A carton gripper's clamping cylinder hangs under a beam between two side pieces, one on each flank. This is the far one. Datum: the beam's top edge and its first screw; x runs toward the beam's end.

- Beam: 60 mm wide and 70 high. M8 threads in its flank at x 0, 48 and 96, both 19 and 52 mm below the top.
- Cylinder: 148 mm wide, from x −2 to 142, its top face 158 mm below the datum. Use the M8 threads at x 70 and 118, 58 mm out from the beam's middle plane.
- The two side pieces share 45 kg and a clamping push of 980 N along the beam.
- Screws must be reachable with the cylinder in place.
- Indoor use, 300 a year.

The clamping push runs along the beam, so I stand a plate in that direction, where sheet is stiffest. One piece of 6 mm mild steel lies on the beam's flank and turns outward at the bottom to form a foot on the cylinder. It needs no welding: the blank is laser-cut and bent once, with a 6 mm inside radius.

Six screws hold it to the beam, in two rows 33 mm apart, and resist the tilt that the push causes lower down. The foot points away from the beam, so its two screws are reached from straight above. It ends 74 mm from the middle plane, flush with the cylinder's side. The foot's holes are drilled after bending, because so close to the bend they would shift.

The upper corner toward the beam's end is cut off at a slant, and the web has an arched opening above the foot.

The part in CadQuery (millimetres):

```python
"""Far green hanger. The beam's first screw lies at x = 295, its top at z = 0 and its middle plane at y = 0."""

import cadquery as cq

CLEAR = {3: 3.4, 4: 4.5, 5: 5.5, 6: 6.6, 8: 9, 10: 11, 12: 13.5, 16: 17.5, 20: 22}
BEAM_WIDE = 60
CYL_WIDE = 148
CYL_HIGH = 64
CYL_HOLES = (24, 72, 120)
CYL_HOLE_Y = 58
GREEN_AT = cq.Vector(293, 0, -190)
HANGER = 6
GREEN_HANGER_HOLES = [(295 + k * 48, z) for k in range(3) for z in (-19, -52)]

HANGER_OUT = CYL_WIDE / 2
GREEN_TAB = (298, 490)
GREEN_ARCH = [(338, -130), (382, -130), (382, -76), (338, -76)]
GREEN_HANGER = [(GREEN_TAB[1], -75), (408, 0), (275, 0), (275, -88), (GREEN_TAB[0], -88)]
GREEN_SEATS = [GREEN_AT.x + x for x in CYL_HOLES[1:]]

low, bend = GREEN_AT.z + CYL_HIGH / 2, 2 * HANGER
y = BEAM_WIDE / 2

arch = (
    cq.Workplane("XZ", origin=(0, y, 0))
    .polyline(GREEN_ARCH)
    .close()
    .extrude(-HANGER)
    .edges("|Y").edges("<Z").fillet(6)
    .edges("|Y").edges(">Z").fillet(20)
)

plate = (
    cq.Workplane("XZ", origin=(0, y, 0))
    .polyline([(GREEN_TAB[0], low + bend), (GREEN_TAB[1], low + bend), *GREEN_HANGER])
    .close()
    .extrude(-HANGER)
    .pushPoints(GREEN_HANGER_HOLES)
    .hole(CLEAR[8])
    .cut(arch)
)

foot = (
    cq.Workplane("YZ", origin=(GREEN_TAB[0], 0, 0))
    .moveTo(y, low + bend + 1)
    .lineTo(y, low + bend)
    .tangentArcPoint((y + bend, low), relative=False)
    .lineTo(HANGER_OUT, low)
    .lineTo(HANGER_OUT, low + HANGER)
    .lineTo(y + bend, low + HANGER)
    .tangentArcPoint((y + HANGER, low + bend), relative=False)
    .lineTo(y + HANGER, low + bend + 1)
    .close()
    .extrude(GREEN_TAB[1] - GREEN_TAB[0])
)

seats = (
    cq.Workplane("XY", origin=(0, 0, low))
    .pushPoints([(x, CYL_HOLE_Y) for x in GREEN_SEATS])
    .circle(CLEAR[8] / 2)
    .extrude(HANGER)
)

result = plate.union(foot).cut(seats)
```
